This gear is the last in a toy's drive and must slip when a child forces the output. z runs outward along the output axis from the toy's middle.

It sits on a shaft stem 4.6 mm across at z 25.2, tapering inward by 0.5° a side. There a flange carries four conical posts on a 6.6 mm radius, pointing inward: 2.8 at the base, 0.5 high, flanks at 30° to the flange. A spring, 6.3 outside and 4.9 inside, gives the wanted 11 N when 7.5 long; its far end rests at z 4. A fixed bore of 6.7 from z 12.7 to 16.5 is there to support the inner end.

The driving pinion has 10 teeth, module 0.5, 20°, shifted out by 0.3 module, 14.5 away, and reaches from z 21.7 to 25.9. The larger gear below it ends at z 21.7. Ratio 4.8:1, 118 rpm, slipping near 0.1 N·m and never above 0.15. Greased for life; 40,000 a year.

A ratio of 4.8 on a 10-tooth pinion means 48 teeth, shifted in by 0.3 module so that the 14.5 mm centre distance stays true. The rim is 2.6 mm wide, from z 22.6 to 25.2. Slipping lifts the gear 0.5 mm inward, and 0.4 mm still remains to the larger gear below.

Eight countersunk seats match the four posts, so the clutch catches again every 45°. They are 2.84 mm across for posts of 2.8.

A sleeve, 6.6 mm at the gear, runs inward to z 11.5. Its end leaves the spring exactly 7.5 mm, and on the way it turns and slides in the fixed bore, so one feature is both bearing and spring seat. The gear's bore follows the stem's taper and keeps 0.15 mm of play along its length.

Acetal suits moulded teeth this small and slides well on greased posts. The gate sits in a dimple in the clutch face, so its stub can't hold the faces apart.

CAD program (FreeCAD, mm):

```python
"""Clutch gear."""

import FreeCAD as App
import Part
from FreeCAD import Vector
from math import acos, cos, degrees, pi, radians, sin, tan

DRAFT = 0.5
LAYER = 6
LEAD_IN = 0.3
MODULE, PRESSURE_ANGLE, PROFILE_SHIFT, BACKLASH = 0.5, 20, 0.3, 0.05
PINION_TEETH = 10
CLUTCH_TEETH = 48
GATE_DIMPLE = (4.1, 1.9, 0.6)
CLUTCH_Z, SLEEVE_D, SLEEVE_END, STEM_PLAY = (22.6, 25.2), 6.6, 11.5, 0.15
CLUTCH_R = 6.6
CLUTCH_HOLES = 8
CLUTCH_HOLE_D = 1.5
CLUTCH_POST_D, CLUTCH_POST_H, CLUTCH_RAMP = 2.8, 0.5, 30
STEM_D = 4.6


def polar(r, angle, z=0):
    return Vector(r * cos(radians(angle)), r * sin(radians(angle)), z)


def lean(depth):
    """What the draft takes off a wall over this depth."""
    return depth * tan(radians(DRAFT))


def gear_outline(teeth):
    """Involute teeth, one on +x; pinions are shifted out, wheels in by as much."""
    shift = PROFILE_SHIFT if teeth == PINION_TEETH else -PROFILE_SHIFT
    pitch, pressure = MODULE * teeth / 2, radians(PRESSURE_ANGLE)
    base, root, tip = pitch * cos(pressure), pitch - MODULE * (1.25 - shift), pitch + MODULE * min(1 + shift, 1.2)
    thick = MODULE * (pi / 2 + 2 * shift * tan(pressure)) - BACKLASH

    def half(r):
        a = acos(min(1, base / r))
        return degrees(thick / 2 / pitch + tan(pressure) - pressure - tan(a) + a)

    foot = max(base, root + 0.15)
    flank = (foot, (foot + tip) / 2, tip)
    edges = []
    for k in range(teeth):
        mid = 360 * k / teeth
        rise = [polar(r, mid - half(r)) for r in flank]
        fall = [polar(r, mid + half(r)) for r in flank[::-1]]
        root_start = polar(root, mid - half(foot))
        root_end = polar(root, mid + half(foot))
        root_next = polar(root, 360 * ((k + 1) % teeth) / teeth - half(foot))
        edges += [
            Part.LineSegment(root_start, rise[0]).toShape(),
            Part.Arc(*rise).toShape(),
            Part.LineSegment(rise[-1], fall[0]).toShape(),
            Part.Arc(*fall).toShape(),
            Part.LineSegment(fall[-1], root_end).toShape(),
            Part.LineSegment(root_end, root_next).toShape(),
        ]
    return Part.Face(Part.Wire(edges))


def clutch_cone(d):
    """A post of the clutch, or its seat: d across at z = 0, and pointing down."""
    return Part.makeCone(d / 2 - CLUTCH_POST_H / tan(radians(CLUTCH_RAMP)), d / 2, CLUTCH_POST_H, Vector(0, 0, -CLUTCH_POST_H))


def make_clutch_gear():
    """Slides on the output shaft; the spring on its sleeve presses its ring of countersunk holes onto the shaft's posts."""
    (back, face), (gate_r, gate_d, gate_h) = CLUTCH_Z, GATE_DIMPLE
    bore = (STEM_D + STEM_PLAY) / 2
    gear = gear_outline(CLUTCH_TEETH).translated(Vector(0, 0, back)).extrude(Vector(0, 0, face - back))
    sleeve_base = Vector(0, 0, SLEEVE_END)
    gear = gear.fuse(Part.makeCone(SLEEVE_D / 2 - lean(back - SLEEVE_END), SLEEVE_D / 2, back - SLEEVE_END, sleeve_base))
    gear = gear.cut(Part.makeCone(bore - lean(face - SLEEVE_END), bore, face - LEAD_IN - SLEEVE_END, sleeve_base))
    gear = gear.cut(Part.makeCone(bore, bore + LEAD_IN, LEAD_IN, Vector(0, 0, face - LEAD_IN)))
    for k in range(CLUTCH_HOLES):
        angle = k * 360 / CLUTCH_HOLES
        gear = gear.cut(Part.makeCylinder(CLUTCH_HOLE_D / 2, LAYER, polar(CLUTCH_R, angle, face - LAYER / 2)))
        gear = gear.cut(clutch_cone(CLUTCH_POST_D + 0.04).translated(polar(CLUTCH_R, angle, face)))
    return gear.cut(Part.makeCylinder(gate_d / 2, 2 * gate_h, polar(gate_r, 180 / CLUTCH_HOLES, face - gate_h)))


result = make_clutch_gear()
Part.show(result)
```
